Inside a welding robot's turning forearm joint, the torch cable needs a passage of its own, apart from the motor leads that coil round it. At the rear the passage enters a fixed plastic guide, whose inner shoulder lies 10 mm behind its mouth; at the front an acetal sleeve grips it from 255 mm ahead of that mouth up to a lip at 263 mm. Guide and sleeve will be bored to suit. The part turns with the sleeve, 190° each way, and a rubber seal that grips it rubs on the face of the guide's mouth. From 148 to 255 mm ahead it runs through a 50 mm bore, beside leads up to 6.5 mm thick. The torch cable is 20 mm thick with a 26 mm end, and is pushed through whenever it is changed. We build 400 robots a year.

Two limits set the diameter. The 26 mm cable end must slide through with room to spare, and at least 6.5 mm must stay free all round inside the 50 mm bore, so the outside can't exceed 37 mm.

Drawn 304 tube of 34 × 1 mm meets both. Its 32 mm bore leaves 3 mm all round the cable end, and the leads get (50 − 34) / 2 = 8 mm. A plastic tube would need a thicker wall and take that room from one side or the other.

Stainless steel needs no coating, and the drawn surface serves as the seal's seat.

The tube is sawn 271 mm long. Its front end meets the sleeve's lip, and its rear end reaches 8 mm into the guide, 2 mm short of the shoulder, so it turns without rubbing there. Both ends are brushed free of burrs, which would cut the cable. It needs no holes or threads, since the sleeve grips it by press fit.

CAD program (FreeCAD, mm):

```python
"""J4 cable tube. Turns with the forearm. x runs forward along the tube's axis; the mouth of the guide lies at x = 48."""

import FreeCAD as App
import Part
from FreeCAD import Vector

BOWL_X = 308
TUBE_D, TUBE_WALL, TUBE_X = 34, 1, (40, BOWL_X + 3)  # the torch cable's own tube through J4, 32 clear; the wrist leads lie in the 8 between it and the sleeve

start = Vector(TUBE_X[0], 0, 0)
axis = Vector(1, 0, 0)
length = TUBE_X[1] - TUBE_X[0]

tube = Part.makeCylinder(TUBE_D / 2, length, start, axis)
tube = tube.cut(Part.makeCylinder(TUBE_D / 2 - TUBE_WALL, length, start, axis))

result = tube
Part.show(result)
```
